One motor screw, M5 × 0.8 with 31 mm of thread, opens and closes both fingers of a robot gripper through this part. It travels 18.5 mm along the screw and pushes two levers, one on each side. Each lever is 10 mm thick, centred on the screw's axis, and has a 3.1 mm slot that a 3 mm pin must run in, 15 mm from that axis. The gripper's housing offers a guide 38.1 mm wide and 18.1 mm high to stop the part from turning. The screw pushes with 173 N, half to each lever, and is greased for use above food. A thousand grippers are built a year.

Lead-free brass C69300 runs well on a greased steel screw and mills cleanly, so the part serves as nut and slider without a bush. It is milled from bar, tapped and reamed. The usual brass for such work, C360, cuts more easily still, but it holds about 3% lead, and what the screw wears off goes into grease that hangs above food. C69300 holds at most 0.1%. It gets its short chips from silicon instead, and wears the cutters somewhat faster.

The block is 38 × 18 mm, 0.05 mm clear of the guide on each side, and 8 mm long. With 18.5 mm of travel it stays on the 31 mm thread.

A 10.3 mm slot from each side makes two forks, which hold the levers with 0.3 mm of play. Between the slots a 9 mm waist carries the M5 thread, with 2 mm of brass beside it. Corners of 1.8 mm radius let a small cutter through and ease the forks' roots.

Each pin is pressed into 2.98 mm holes in both fork plates, so it is held at both ends. A plate, 3.85 × 8 mm, takes 43 N at 10.5 mm from the waist: 450 N mm / 41 mm³ = 11 MPa.

The model, in build123d:

```python
"""Drive nut of lead-free brass C69300, centred on the origin: the lead screw runs along y, the pins along z."""

from build123d import *

TIGHT = 0.02  # how far under its size a pressed pin's hole is reamed
LINK_T = 10
FORK = LINK_T + 0.3
NUT_PIN_X = 15
NUT = (38, 18, 8)
LEAD_SCREW = 5
NUT_WAIST = 9
DOWN = (Align.CENTER, Align.CENTER, Align.MAX)


def across(y=0, x=0, z=0):
    """A frame whose z is the part's y."""
    return Pos(x, y, z) * Rot(-90, 0, 0)


def bore(places, d, depth):
    """Holes that go down each place's z."""
    with Locations(*places):
        Cylinder(d / 2, depth, align=DOWN, mode=Mode.SUBTRACT)


with BuildPart() as nut:
    Box(NUT[0], NUT[2], NUT[1])
    with BuildSketch(Plane.XZ):
        with Locations(*[(side * (NUT_WAIST / 2 + 10), 0) for side in (1, -1)]):
            RectangleRounded(20, FORK, 1.8)
    extrude(amount=NUT[2], both=True, mode=Mode.SUBTRACT)
    bore([across(NUT[2] / 2)], LEAD_SCREW, NUT[2])
    bore([Pos(side * NUT_PIN_X, 0, NUT[1] / 2) for side in (1, -1)], 3 - TIGHT, NUT[1])

result = nut.part
```
